- Number needed: 60 a year, two in each vehicle.
- Job: keep a glass camera dome on its seal in air, during transport and under slight inner pressure. At depth the water presses the dome home by itself.
- Datum: the housing's front face, on the dome's axis.
- Dome: 76 mm across outside, with a flange 82 mm across whose front stands 2.5 mm above the face.
- Housing: six M3 threads on an 89 mm circle.
- Room: foam stands 49 mm from the axis above and below; a guard begins 12 mm ahead of the face.
- The glass must not touch metal here, or it may chip.
- Sea water, 300 m.

Glass needs an even, soft push, so the ring presses through a 2 mm O-ring instead of metal. With the ring screwed down on the housing, a step 81 mm across leaves 1.6 mm above the flange. That squeezes the cord by 20%, whatever the screws' torque.

A recess 83 mm wide and 3 mm deep clears the flange by 0.5 mm both radially and in front. The 77 mm bore clears the dome by 0.5 mm a side.

The outside is 96 mm, which leaves 1 mm to the foam and 1.8 mm of metal outside the screw holes. At 7 mm thick, with 3 mm screw heads on top, the ring stays 2 mm short of the guard.

All faces but the six holes are round, so it is turned from thick 6061-T6 tube, drilled on the mill and anodised.

The model, in CadQuery:

```python
"""Dome retainer."""

import cadquery as cq

CLEAR = {2: 2.4, 2.5: 2.9, 3: 3.4, 4: 4.5, 5: 5.5, 6: 6.6}
GROOVE = {1.5: (2.1, 1.2), 2: (2.8, 1.6), 2.5: (3.4, 2.0)}  # O-ring cord: width and depth, 20% squeeze
DOME_FLANGE_T = 4
PORT_R = 38
PORT_FLANGE_D = 82
RETAINER_D, RETAINER_T, RETAINER_PCD = 96, 7, 89
PORT_SEAT = 1.5
PORT_CUSHION = GROOVE[2][1]
PORT_CUSHION_D = 81

glass, recess, cushion = DOME_FLANGE_T - PORT_SEAT, PORT_FLANGE_D / 2 + 0.5, PORT_CUSHION_D / 2
ring = (
    cq.Workplane("XZ")
    .polyline([
        (recess, 0), (RETAINER_D / 2, 0), (RETAINER_D / 2, RETAINER_T), (PORT_R + 0.5, RETAINER_T),
        (PORT_R + 0.5, glass + PORT_CUSHION), (cushion, glass + PORT_CUSHION),
        (cushion, glass + 0.5), (recess, glass + 0.5),
    ])
    .close()
    .revolve(360, (0, 0, 0), (0, 1, 0))
    .faces(">Z")
    .workplane(origin=(0, 0, 0))
    .polarArray(RETAINER_PCD / 2, 0, 360, 6)
    .hole(CLEAR[3])
)

result = ring
```
